Design the piece that carries a bell's clapper from the crown. Use the nut's seat on top of the crown as datum and measure down the axis.

A 6.6 mm hole runs through the crown. Above it, a cap nut tapped M6 x 1, 14 mm deep, pulls the piece up; give it at least 8 mm of thread. A square collar with a 6.2 mm bore, 4 mm thick, is to be fixed on the piece with its top 5.5 mm below datum. It takes the clamp of 2.5 kN.

The clapper has a solid ring of 8 mm bar with a 12 mm opening, standing in the bell's front-to-back plane. It cannot be opened. Its support may lie 35 to 45 mm below datum; the clapper's length will follow.

A hand may pull along the clapper with 200 N, up to 28.2 degrees sideways. Rain gets in. We build 300 bells a year.

Since the clapper's ring is solid, this piece must open and close around it. That calls for ductile rod: 6 mm stainless steel 304, bent with its eye open and closed in a vice once the ring is in.

The tip stands 9.5 mm above the seat. The 12 mm thread ends 3 mm above the collar, so side pulls do not bend it. The straight shank is 23 mm long and leaves 4 mm below the collar for a weld.

A 60 degree neck brings the eye back under the shank, so the clapper hangs on the axis, 38 mm below the seat. The eye's inside radius is 6 mm, one rod diameter, and its 12 mm opening takes the 8 mm ring. 

At 28.2 degrees the pull passes 9.3 mm from the rod's centre under the collar. That gives about 95 MPa, or 120 if the eyes stick, against a yield of 205. The eye, estimated at 150 MPa, needs a test.

The part in OpenSCAD (millimetres):

```openscad
// Hanger. An eye bolt; the origin is its threaded tip. The same length of rod, bent to a wider eye_r, leaves the eye open.

$fn = 96;

THREAD = 6;
HANGER_SHANK = 23;
HANGER_R = 9;
HANGER_NECK = 60;
HANGER_EYE = 315;
eye_r = HANGER_R;

eye = HANGER_EYE * HANGER_R / eye_r;
eps = 0.1; // degrees that the neck runs into the shank and the eye

// Centre of the eye, in XZ
eye_x = HANGER_R - (HANGER_R + eye_r) * cos(HANGER_NECK);
eye_z = -HANGER_SHANK - (HANGER_R + eye_r) * sin(HANGER_NECK);

// Rod bent about the origin in XZ, from an angle start, counted from +x to +z
module bend(r, start, angle) {
    rotate([90, 0, 0])
        rotate([0, 0, start])
            rotate_extrude(angle = angle)
                translate([r, 0])
                    circle(d = THREAD);
}

module hanger() {
    // Shank
    translate([0, 0, -HANGER_SHANK])
        cylinder(d = THREAD, h = HANGER_SHANK);

    // Neck
    translate([HANGER_R, 0, -HANGER_SHANK])
        bend(HANGER_R, 180 - eps, HANGER_NECK + 2 * eps);

    // Eye, clockwise from the neck
    translate([eye_x, 0, eye_z])
        bend(eye_r, HANGER_NECK - eye, eye);
}

hanger();
```
